Four motor controllers in a cleaning drone sit on a 2 mm aluminium floor, and their heat has to leave through the belly. Hover draws 1.7 kW through them; allow 3 % as loss, so about 50 W in all.

Your part lies against the floor's underside. The belly has an opening there 97 mm long and 120 mm wide, centred on the aircraft, and you have 25 mm of height below the floor. Eight M3 screws come down through boards and floor and should hold your part as well. They stand 10.5 and 66.5 mm behind the opening's front edge, at 5 and 54 mm either side of the centreline. Their ends reach 3.4 mm below the floor.

Air moves mostly fore and aft. Expect spray and washing foam. Every gram counts. Quantity: 100 a year.

With air moving fore and aft, straight fins along the aircraft suit both the flow and an extrusion. I saw 95 mm lengths of a 116 mm wide finned 6063 section, which leaves 1 to 2 mm to the opening all round.

There are fifteen fins, 1.4 mm thick, with their tips 20 mm below the floor. Ten of their thirty sides, in the screws' channels and at the two outer edges, are 16 mm high, and the other twenty are 18 mm. Together they give (10 × 16 + 20 × 18) × 95 mm, about 0.049 m², for the 50 W. The gaps are at least 6.4 mm, so foam and dirt rinse out. How warm it runs in hover has to be tested.

The screws need thread, so the base is 4 mm thick in the four channels where they stand and takes their full 3.4 mm. Between the other fins it drops to 2 mm to save mass. The fin spacing is widened at the screw rows, which keeps the eight tapped holes clear of the fins. Black anodising protects it from the wash.

The part in FreeCAD (millimetres):

```python
"""Heat sink. It lies under the frame's floor, in thermal paste.
x points aft, and the opening's front edge is at x = 19; y = 0 is the centreline and z = 0 the floor's underside."""

import FreeCAD as App
import Part
from FreeCAD import Vector

SIDES = (-1, 1)  # left, right
SINK_U, SINK_HALF, SINK_BASE, FIN_H, FIN_T, FIN_Y = (20, 115), 58, 4, 16, 1.4, (0, 10, 17.8, 25.6, 33.4, 41.2, 49, 57.3)
SINK_WEB = 2  # the base between two fins where no screw stands
ESC_HOLES = ((0, -24.5), (0, 24.5))
ESC_U = (29.5, 85.5)
ESC_Y = 29.5


def both(half):
    """The right half of a symmetric outline, completed."""
    return [*half, *((-y, z) for y, z in half[::-1] if y)]


def esc_screws():
    return [(u + x, s * ESC_Y + y) for u in ESC_U for s in SIDES for x, y in ESC_HOLES]


def sink_section():
    """The whole section: base and fins, about the frame's underside."""
    tip, points = -SINK_BASE - FIN_H, [(SINK_HALF, 0), (SINK_HALF, -SINK_BASE - FIN_H)]
    for outer, inner in zip(FIN_Y[::-1], FIN_Y[-2::-1]):
        root = -SINK_BASE if any(inner < y < outer for _, y in esc_screws()) else -SINK_WEB
        points += [(outer - FIN_T / 2, tip), (outer - FIN_T / 2, root), (inner + FIN_T / 2, root), (inner + FIN_T / 2, tip)]
    return both(points)


points = [Vector(SINK_U[0], y, z) for y, z in sink_section()]
section = Part.Face(Part.makePolygon(points + points[:1]))
sink = section.extrude(Vector(SINK_U[1] - SINK_U[0], 0, 0))
sink = sink.cut([Part.makeCylinder(3 / 2, SINK_BASE, Vector(u, y, -SINK_BASE)) for u, y in esc_screws()])

result = sink
Part.show(result)
```
